Design the link between a gearmotor's shaft and a model-truck wheel on a small robot. From the gearbox face, a 12 mm boss stands 6 mm out and the 6 mm shaft 21 mm; the shaft's last 12 mm have a flat 2.5 mm from the axis. The rim has a socket for a 12 mm hexagon, 5.5 mm deep, and a 4.3 mm hole through the 4 mm web behind it. The socket's floor must lie 31.5 mm from the gearbox face. Torque peaks at 1.25 N m in both directions, and wheels come off often, with hand tools only. 400 are made a year.

The rim asks for a 12 mm hexagon, so I start from 12 mm hexagon bar in C360 brass, which turns and taps easily. The last 7 mm keep the bar's hexagon; the rest is turned to 11.8 mm, just under its flats.

The hub is 24 mm long and starts 7.5 mm from the gearbox, 1.5 clear of the boss. Its 6 mm bore is 14.5 mm deep and the shaft enters 13.5, so the hub never bottoms on it. Beyond the bore an M4 thread takes the screw that pulls the rim against the hub's end.

An M4 set screw, 7.5 mm from the inner end, meets the middle of the shaft's flat. At 1.25 N m the edge of its 2.5 mm tip presses with 1.25/0.00125 = 1000 N, so it needs firm tightening and thread lock. The wall there is 2.9 mm, four turns of thread.

Chamfers at the hexagon and the bore guide rim and shaft in.

The part in build123d (millimetres):

```python
"""Wheel hub. Its inner end is z = 0, 7.5 mm from the gearbox face; z runs outward to the rim."""

from build123d import *

CLEAR = 3.4  # clearance hole for M3
M4 = 4
SHAFT_D = 6
HUB_L = 24
HUB_HEX = 12  # the 12 mm hexagon of model-car rims
HUB_HEX_L = 7
HUB_D = 11.8
HUB_BORE_L = 14.5
HUB_SET = 7.5  # set screw from the hub's inner end
LOW = (Align.CENTER, Align.CENTER, Align.MIN)


def holes(points, d=CLEAR):
    with BuildSketch() as sketch:
        with Locations(*points):
            Circle(d / 2)
    return sketch.sketch


with BuildPart() as hub:
    Cylinder(HUB_D / 2, HUB_L - HUB_HEX_L, align=LOW)
    chamfer(hub.edges().group_by(Axis.Z)[0], 0.4)
    with BuildSketch(Plane.XY.offset(HUB_L)):
        RegularPolygon(HUB_HEX / 2, 6, major_radius=False)
    extrude(amount=-HUB_HEX_L)
    with BuildSketch(Plane.XZ):  # lead-ins for the rim and the shaft
        Polygon((HUB_HEX / 2 - 0.2, HUB_L), (HUB_HEX / 2 + 1.8, HUB_L), (HUB_HEX / 2 + 1.8, HUB_L - 2), align=None)
        Polygon((0, 0), (SHAFT_D / 2 + 0.4, 0), (SHAFT_D / 2, 0.4), (SHAFT_D / 2, HUB_BORE_L), (M4 / 2, HUB_BORE_L + 0.6), (M4 / 2, HUB_L), (0, HUB_L), align=None)
    revolve(axis=Axis.Z, mode=Mode.SUBTRACT)
    extrude(Plane.XZ * holes([(0, HUB_SET)], M4), HUB_D, mode=Mode.SUBTRACT)

result = hub.part
```
